If its control fails, a robot's turret must still be stopped. This part hangs under the turret and runs into a fixed post.

Take the underside of the turret's iron boss as zero. The boss has a 20 mm bore, 26 mm deep, and above it an M16 thread 19 mm long. The post's top is 4 mm below zero, and the blow comes from the side. A plastic cushion, 20 mm bore, 29 mm outside and 18.7 mm long, must be carried from just under the boss and kept from dropping off.

The force is 13.4 kN at the drive's peak, and up to 30 kN in a crash, when the post should bend and this part should not. It is fitted from below. Paint mist and washing. 300 a year.

A side blow bends the part hardest where it leaves the boss, so a thread must not lie there. A full shank of 19.8 mm stands 26 mm deep in the bore and takes the bending. The M16 thread above, behind a 13 mm relief, only holds the peg up.

The cushion meets the post between 4 and 19 mm below the boss, 11.5 mm down on average. At the drive's peak, 13.4 kN × 11.5 mm / 762 mm³ = 202 MPa. In a crash the post leans away as it bends, the plastic is squeezed, and the head's lower edge takes the blow, 21 mm down: 30 kN × 21 mm / 762 mm³ = 827 MPa. 42CrMo4 as commonly tempered, to a yield of 650 or 750 MPa, would bend too. The peg is therefore tempered like a class 10.9 screw, to a yield of at least 940 MPa, so the post gives way first.

A head 24 mm across and 3 mm thick carries the cushion. It is smaller than the cushion's 29 mm, so the plastic touches first. A 10 mm hexagon socket in the head lets a key turn the peg in from below; it and the drilled hole behind it end 7 mm under the boss, clear of the section with the greatest moment. The peg is turned, its socket broached, then hardened and tempered to 32 to 39 HRC, and zinc plated.

The part in build123d (millimetres):

```python
"""Stop peg."""

import math
from typing import NamedTuple
from build123d import *

LEAD_IN = 0.5
EDGE = 0.3
MILLED_PLAY = 0.1
PITCH = {3: 0.5, 4: 0.7, 5: 0.8, 6: 1, 8: 1.25, 10: 1.5, 12: 1.75, 14: 2, 16: 2}
TAP_DRILL = {3: 2.5, 4: 3.3, 5: 4.2, 6: 5, 8: 6.8, 10: 8.5, 12: 10.2, 14: 12, 16: 14}


class Seat(NamedTuple):
    """A milled round face, pocket or bore, from top down to floor; keep is a spigot left standing in it, and lead that spigot's chamfer."""
    d: float
    top: float
    floor: float
    at: tuple = ((0, 0),)
    keep: float = 0
    fit: bool = False
    lead: float = 0


class Holes(NamedTuple):
    """Drilled holes. sink: a counterbore (diameter, depth) or a countersink (diameter, 0)."""
    at: tuple
    top: float
    d: float
    depth: float
    sink: tuple = ()
    ream: bool = False
    blind: bool = False


class Tapped(NamedTuple):
    """Tapped holes: depth is the thread's length, or the wall's if they go through."""
    at: tuple
    top: float
    d: float
    depth: float
    through: bool = False
    fine: float = 0

    @property
    def pitch(self):
        return self.fine or PITCH[self.d]

    @property
    def core(self):
        return self.d - self.fine if self.fine else TAP_DRILL[self.d]


def facing(way, x_dir=(1, 0, 0), origin=(0, 0, 0)):
    """The plane from which a piece is machined or mounted: its z points toward the tool."""
    return Plane(origin, x_dir=x_dir, z_dir=way)


TOP, BOTTOM = facing((0, 0, 1)), facing((0, 0, -1))
PEG_R = 183
PEG_BOSS_Z = 265
PEG_PIN = 20
PEG_SLEEVE = 29
PEG_END = 243
PEG_SHANK = 26


def broken(profile, size=EDGE):
    """A half section, counter-clockwise in (r, z), with its outside corners chamfered; a third number gives a corner's own size."""
    out = []
    for before, corner, after in zip(profile[-1:] + profile[:-1], profile, profile[1:] + profile[:1]):
        p = Vector(corner[:2])
        a, b = (p - Vector(before[:2])).normalized(), (Vector(after[:2]) - p).normalized()
        cut = corner[2] if len(corner) > 2 else size
        if p.X > 0 and cut and a.cross(b).Z > 0.95:
            out += [tuple(p - a * cut)[:2], tuple(p + b * cut)[:2]]
        else:
            out.append(corner[:2])
    return out


def drawn(points, plane=Plane.XZ):
    with BuildSketch(plane) as sketch:
        Polygon(*points, align=None)
    return sketch.sketch


def spin(profile, mode=Mode.ADD, plane=TOP):
    """Revolves a half section (r, z) about the plane's z."""
    revolve(drawn(profile, Plane(plane.origin, x_dir=plane.x_dir, z_dir=-plane.y_dir)), Axis(plane.origin, plane.z_dir), mode=mode)


def band(bore, d, z0, z1):
    return [(bore / 2, z0), (d / 2, z0), (d / 2, z1), (bore / 2, z1)]


def drill_point(d):
    return d / 2 / math.tan(math.radians(59))


def hollow_of(feature):
    """The half section of what one seat or hole takes away."""
    r, top = feature.d / 2, feature.top
    if isinstance(feature, Seat):
        lead, inner = LEAD_IN * feature.fit, feature.keep / 2
        if inner:
            return [(inner, feature.floor), (r, feature.floor), (r, top), *([(inner - feature.lead, top)] if feature.lead else []), (inner, top - feature.lead)]
        return [(0, feature.floor), (r, feature.floor), *([(r, top - lead)] if lead else []), (r + lead, top), (0, top)]
    end = top - feature.depth
    if isinstance(feature, Tapped):
        if feature.through:
            return band(0, feature.d, end - 0.5, top)
        floor = end - 1.6 * feature.pitch
        return [(0, floor - drill_point(feature.core)), (feature.core / 2, floor), (feature.core / 2, end), (r, end), (r, top), (0, top)]
    bottom = [(0, end - drill_point(feature.d)), (r, end)] if feature.blind else [(0, end - 0.5), (r, end - 0.5)]
    if not feature.sink:
        return [*bottom, (r, top), (0, top)]
    wide, deep = feature.sink[0] / 2, feature.sink[1]
    return [*bottom, *([(r, top - deep), (wide, top - deep)] if deep else [(r, top - wide + r)]), (wide, top), (0, top)]


def machine(*sides):
    """Cuts the seats and holes of each side: (plane, features)."""
    for plane, features in sides:
        for feature in features:
            tool = Solid.revolve(drawn(hollow_of(feature)).face(), 360, Axis.Z)
            add([plane.location * Pos(*at) * tool for at in feature.at], mode=Mode.SUBTRACT)


PEG_SEAT = Tapped(((PEG_R, 0),), -PEG_BOSS_Z - PEG_SHANK, 16, 19)
PEG_LENGTH, PEG_HEAD, PEG_THREAD, PEG_RELIEF, PEG_KEY = PEG_BOSS_Z - PEG_END, (PEG_SLEEVE - 5, 3), (PEG_SEAT.d, PEG_SHANK + 17), (13, PEG_SHANK + 4), 10
PEG_R_PIN = PEG_PIN / 2 - MILLED_PLAY
PEG = broken([(0, -PEG_LENGTH), (PEG_HEAD[0] / 2, -PEG_LENGTH, 1), (PEG_HEAD[0] / 2, PEG_HEAD[1] - PEG_LENGTH), (PEG_R_PIN, PEG_HEAD[1] - PEG_LENGTH), (PEG_R_PIN, PEG_SHANK, LEAD_IN),
              (PEG_RELIEF[0] / 2, PEG_SHANK), (PEG_RELIEF[0] / 2, PEG_RELIEF[1]), (PEG_THREAD[0] / 2, PEG_RELIEF[1], 0), (PEG_THREAD[0] / 2, PEG_THREAD[1], 1.4), (0, PEG_THREAD[1])])
PEG_SOCKET = Holes(((0, 0),), PEG_LENGTH, PEG_KEY, PEG_KEY + 2, blind=True)

with BuildPart() as part:
    spin(PEG)
    machine((BOTTOM, [PEG_SOCKET]))
    with BuildSketch(TOP.offset(-PEG_LENGTH)):
        RegularPolygon(PEG_KEY / 2, 6, major_radius=False)
    extrude(amount=PEG_KEY, mode=Mode.SUBTRACT)

result = part.part
```
